A stylus rack at the back of a measuring table has two upright 40 mm posts, 825 mm apart between centres, with an M6 slot nut in the front slot of each. This part runs across them and carries five stylus holders 106 mm wide at 108 mm spacing, three narrow ones and a sensor block, about 8 kg in all with their styli, each held by an M6 slot nut so that it can be shifted along the row, past the posts too. The large styli sit 110 mm in front of the rail, in seats 4 mm deep. From the left post's centre the holders reach from 18 mm to the left to 910 mm to the right; the machine picks styli up by itself, so the row must hardly sag, and 30 are built a year.

Holders that shift along a row call for a slotted profile, and 40 x 40 mm with an 8 mm slot takes the same nuts as the posts. It is bought in bars, sawn to 980 mm, drilled and anodised.

The rail starts 23 mm left of the left post's centre and ends 132 mm beyond the right one, so it backs every holder fully. Carrying 8 kg over the 825 mm span, with about 140,000 mm⁴, it bends down 0.06 mm. That weight hangs on average some 100 mm in front of its axis, so about 8 Nm also twist it. With a torsion constant of roughly 20,000 mm⁴ it turns 0.0016 rad at mid-span, which lowers the large styli, 130 mm from the axis, by another 0.2 mm. About 0.26 mm in all is little beside their 4 mm deep seats.

Two M6 screws fix it, 23 and 848 mm from its left end. Each goes in from the front through a 12 mm counterbore that cuts 3.5 mm below the front slot's floor. A 3.3 mm button head disappears in there, so slot nuts slide past it and a holder can sit right in front of a post. Behind the head a 6.6 mm hole leads to the nut in the post.

The model, in CadQuery:

```python
"""Lower rack rail, drawn from the middle of its left end, 23 mm left of the left post's centre: x runs to the right, z up, and the front looks to -y.
RACK_X and RACK_RAILS count from the machine's own origin."""

import cadquery as cq

PROFILE, SLOT_W, SLOT_LIP, SLOT_ROOM, SLOT_DEPTH, CORE_D = 40, 8, 4, 19, 12, 6.8
RACK_X = (1425, 2250)
RACK_RAIL_L = 980
RACK_RAILS = ((1358, 1192), (1402, 1036))  # left end and height
METRIC = {3: (0.5, 3.4, 5.5, 2.5), 4: (0.7, 4.5, 7, 3), 5: (0.8, 5.5, 8.5, 4), 6: (1, 6.6, 10, 5), 8: (1.25, 9, 13, 6),
          10: (1.5, 11, 16, 8), 12: (1.75, 13.5, 18, 10), 20: (2.5, 22, 30, 17)}


def profile(length):
    """40 series profile, slot 8, run along x."""
    half = PROFILE / 2
    lip, floor = half - SLOT_LIP, half - SLOT_DEPTH
    side = [(SLOT_W / 2, half), (SLOT_W / 2, lip), (SLOT_ROOM / 2, lip), (SLOT_ROOM / 2, lip - 4), (SLOT_ROOM / 2 - 4, floor)]
    groove = cq.Workplane("YZ").polyline(side + [(-x, y) for x, y in side[::-1]]).close().extrude(length)
    body = cq.Workplane("YZ").rect(PROFILE, PROFILE).extrude(length).edges("|X").fillet(3)
    for a in (0, 90, 180, 270):
        body = body.cut(groove.rotate((0, 0, 0), (1, 0, 0), a))
    return body.cut(cq.Workplane("YZ").circle(CORE_D / 2).extrude(length))


RACK_RAIL_GRIP = 24.5  # its head lies under the slot's floor
left_end = RACK_RAILS[1][0]

places = [(x - left_end, 0) for x in RACK_X]
rail = (
    profile(RACK_RAIL_L)
    .copyWorkplane(cq.Workplane("XZ", origin=(0, -PROFILE / 2, 0)))
    .pushPoints(places)
    .cboreHole(METRIC[6][1], METRIC[6][2] + 2, PROFILE - RACK_RAIL_GRIP)
)

result = rail
```
